In a small gripper with two swinging jaws, this lever carries the jaw that has no drive of its own. It is turned by a tooth on the neighbouring lever. Measure from this lever's pivot, with the jaw pointing up.

- Turns on a hardened 4 mm pin in a housing slot 3.08 mm wide.
- The neighbour's pivot is 14 mm away, level with this one. Its tooth is round, 5 mm across and 3 mm thick, centred 7.1 mm from its own pivot. Both jaws must swing equally, from 16.5° outward to 2.3° inward, with little play.
- Closing, the tooth pushes down with 325 N; opening, it lifts with about 46 N.
- The jaw's 3.04 mm slit ends 26.7 mm up; its M4 screws lie 2 mm outward, at 11.5 and 22.8 mm. It is loaded with 58 N at 40 mm.
- Greased, in dusty air at 5 to 60 °C, about 3 million cycles a year.

Quantity: 800 a year.

A round tooth needs a straight-sided notch to slide in as the two levers turn. This one is 5.1 mm wide, so the jaws have 0.1 mm of play at the tooth. It is milled in the same set-up as the pivot bore, since any offset between them would make the jaws swing unequally.

The load is one-sided and so are the prongs. The lower one takes the grip and is the deeper. At 2 mm from the load it is 3.4 mm deep and sees 325 × 2 / (3 × 3.4² / 6) = 112 MPa. The upper one only opens the jaw and is 1.5 mm.

The notch's round end stays about 0.5 mm beyond the tooth's deepest position. That leaves 1.8 mm of steel to the pivot bore.

The plate is 3 mm stainless steel 420, hardened because the tooth rubs on the flanks every cycle. Its upper end is a plain blade, 10 mm wide, with two 4.2 mm holes for the jaw's screws.

The part in CadQuery (millimetres):

```python
"""Follower lever."""

import math
import cadquery as cq

PIVOT_D = 4
PIVOT_PLAY = 0.03
OPEN = 16.5  # each jaw leans out so far when open
SWING = 18.8  # all that the jaws' thick feet allow: they meet with the lips 4 apart
LEVER_T = 3
BLADE_W = 10
BLADE_TOP = 26.5
BLADE_R = 0.6
BACK_U = 7  # the backs of lever and jaw are flush
TAPER_V = 12.5  # below this the back runs in toward the heel
TAPER_R = 20
HEEL_U = 5.8  # heel behind the pivot
HEEL_DROP = 7
HEEL_R = 4
SCREW_V = (11.5, 22.8)
LEVER_HOLE_D = 4.2
TOOTH_D = 5  # tooth and notch between the levers
NOTCH_W = TOOTH_D + 0.1
NOTCH_ROOT = 6.4
PRONG_TOP_W = 1.5
PRONG_LOW_W = 2.4  # this prong takes the grip
PRONG_L = 7.8
PRONG_R = 0.5
PRONG_OUTER_R = 0.9
PRONG_LOW_R = 1.8
INSIDE_R = 1.2  # a little over the radius of a 2 mm cutter


def turned(x, y, degrees):
    """The point (x, y), turned anticlockwise about the origin."""
    a = math.radians(degrees)
    return x * math.cos(a) - y * math.sin(a), x * math.sin(a) + y * math.cos(a)


HALF = SWING / 2  # the lever is drawn at half stroke, where the notch is level and the blade leans 7.1 degrees outward (+x)
INNER_U = BACK_U - BLADE_W
SCREW_U = BACK_U - BLADE_W / 2


def round_corner(face, x, y, radius):
    """The face with its corner at (x, y) rounded."""
    return face.vertices(cq.selectors.NearestToPointSelector((x, y, 0))).fillet(radius).reset()


def rounded(corners):
    """A face through corners (x, y, radius), given anticlockwise."""
    points = [corner[:2] for corner in corners]
    face = cq.Sketch().polygon(points + points[:1])
    for x, y, radius in corners:
        if radius:
            face = round_corner(face, x, y, radius)
    return face


def on_blade(u, v):
    """A point of the finger, in a lever's own coordinates."""
    return turned(u, v, HALF - OPEN)


def inner_edge_at(y):
    """Where the blade's inner edge crosses the height y."""
    lean = math.radians(OPEN - HALF)
    return INNER_U / math.cos(lean) + y * math.tan(lean), y


def blade_corners():
    """What both levers share: from the heel up the back, and over the top to the inner edge."""
    return [(*on_blade(HEEL_U, -HEEL_DROP), HEEL_R), (*on_blade(BACK_U, TAPER_V), TAPER_R),
            (*on_blade(BACK_U, BLADE_TOP), BLADE_R), (*on_blade(INNER_U, BLADE_TOP), BLADE_R)]


def follower_lever_outline():
    top, low = NOTCH_W / 2 + PRONG_TOP_W, -NOTCH_W / 2 - PRONG_LOW_W
    outline = rounded(blade_corners() + [
        (*inner_edge_at(top), INSIDE_R), (-PRONG_L, top, PRONG_OUTER_R), (-PRONG_L, low, PRONG_LOW_R)])
    outline = (
        outline.push([(-PRONG_L, 0)])
        .slot(2 * (PRONG_L - NOTCH_ROOT), NOTCH_W, mode="s")
        .reset()
    )
    for side in (1, -1):
        outline = round_corner(outline, -PRONG_L, side * NOTCH_W / 2, PRONG_R)
    return outline


outline = follower_lever_outline()

result = (
    cq.Workplane("XY")
    .placeSketch(outline)
    .extrude(LEVER_T)
    .faces(">Z").workplane(origin=(0, 0, 0))
    .hole(PIVOT_D + PIVOT_PLAY)
    .faces(">Z").workplane(origin=(0, 0, 0))
    .pushPoints([on_blade(SCREW_U, v) for v in SCREW_V])
    .hole(LEVER_HOLE_D)
)
```
